- Links two gears in a robot wrist: a large wheel outside the tilting housing and a small mitre gear inside.
- Distances run outward from the mitre gear's inner end.
- Mitre gear: bore Ø12.01, 14.5 mm long, keyway for a 4 × 4 × 12 key. A washer with an M5 screw holds it.
- Bronze thrust washer, bore 12, from 14.5 to 15.5 mm.
- Needle bearing without inner ring, for a 12 mm shaft, from 17.5 to 27.5 mm. Its carrier ends at 32 mm.
- Wheel: seat at 37.3 mm including a 0.3 mm shim; web 3.5 mm, bore 16. On radius 13.5 it has six holes for M4 screws and two Ø5 dowels.
- 12 N m steady, 30 N m peak, both ways; up to 760°/s, in oil.
- 150 needed yearly.

The needles roll directly on this shaft, so it needs a hard, ground surface. The wheel's dowel holes, however, are reamed together with the wheel and must stay soft. Case-hardening steel 16MnCr5 allows both: only the needles' track is hardened, from 16 to 30 mm. The keyed end and its thread are masked as well, since the 1 mm of steel between keyway and thread would turn hard right through and could crack.

It is turned in one piece, 43 mm long. The journal is ground to Ø12 h6 (11.989 to 12.000) and drawn at Ø11.994, to serve gear, washer and needles alike. Ø11.98 would let the gear slide on more easily, but for the needles that is 0.009 mm below the h6 limit. Even at Ø12.000 the gear's 12.01 bore keeps 0.01 mm of play. A Ø36 flange, 4.4 mm thick, follows with 0.6 mm clearance to the bearing's carrier. A Ø15.98 spigot centres the wheel.

The weakest section is at the keyway, where about a 9.5 mm circle remains, with the 5 mm thread for the washer's screw inside it: 16 × 30,000 × 9.5 / (π × (9.5⁴ − 5⁴)) = 193 MPa at peak, before any notch effect. Only 1 mm of steel stays between keyway and thread, so the local stress is higher. The keyway is open at the shaft's end, so the key slides in with the gear in place.

The two dowels carry 30 / 0.027 = 1.1 kN each at peak. The screws only clamp.

CAD program (CadQuery, mm):

```python
"""Roll shaft. z runs outward, and the mitre gear's inner end lies at z = 12."""

import math
import cadquery as cq

WHEEL_SEAT, WHEEL_WEB, WHEEL_BACK, WHEEL_PILOT, WHEEL_CIRCLE, WHEEL_DOWEL = 49, 52.8, 55, 16, 13, 5
MITRE_TOE = 12
MITRE_BORE = 12
MITRE_KEY = (4, 12)
KEY_SEAT = 2.5
PITCH = {2: 0.4, 2.5: 0.45, 3: 0.5, 4: 0.7, 5: 0.8, 6: 1, 8: 1.25, 10: 1.5, 12: 1.75}


def revolved(points):
    """A half section of (radius, z) points revolved about z."""
    return cq.Workplane("XZ").polyline(points).close().revolve(360, (0, 0, 0), (0, 1, 0))


def tap(m, depth, z):
    """Blind threads, with the tap drill three pitches deeper."""
    core, end = round(m - PITCH[m] + 0.001, 2 if m < 3 else 1) / 2, z + depth + 3 * PITCH[m]
    return revolved([(0, z), (m / 2, z), (m / 2, z + depth), (core, z + depth), (core, end),
                     (0, end + core * math.tan(math.radians(20)))])


TRUNNION_END = 44
KEY_AT = MITRE_TOE + 0.5


def keyway():
    """For a mitre gear; open at the shaft's end, where the key slides in."""
    (width, length), floor = MITRE_KEY, MITRE_BORE / 2 - KEY_SEAT
    end = KEY_AT + length
    return (
        cq.Workplane("YZ", origin=(floor, 0, 0))
        .moveTo(-width / 2, 0)
        .lineTo(width / 2, 0)
        .lineTo(width / 2, end)
        .threePointArc((0, end + width / 2), (-width / 2, end))
        .close()
        .extrude(MITRE_BORE - floor)
    )


pilot, r = WHEEL_PILOT / 2 - 0.01, MITRE_BORE / 2 - 0.003  # the journal is ground to 12 h6, for the needles
shaft = revolved([(0, MITRE_TOE), (r - 0.4, MITRE_TOE), (r, MITRE_TOE + 0.5), (r, TRUNNION_END + 0.6), (18, TRUNNION_END + 0.6), (18, WHEEL_SEAT), (pilot, WHEEL_SEAT),
                  (pilot, WHEEL_BACK - 0.5), (pilot - 0.5, WHEEL_BACK), (0, WHEEL_BACK)])

wheel_screws = (
    cq.Workplane("XY", origin=(0, 0, WHEEL_WEB))
    .polarArray(WHEEL_CIRCLE + 0.5, 0, 360, 6)
    .circle(4 / 2)
    .extrude(-10)
)
# they carry the torque: 1.1 kN each at its peak
wheel_dowels = (
    cq.Workplane("XY", origin=(0, 0, WHEEL_WEB))
    .polarArray(WHEEL_CIRCLE + 0.5, 30, 360, 2)
    .circle(WHEEL_DOWEL / 2)
    .extrude(-10)
)

result = (
    shaft
    .cut(wheel_screws)
    .cut(wheel_dowels)
    .cut(tap(5, 11, MITRE_TOE))
    .cut(keyway())
)
```
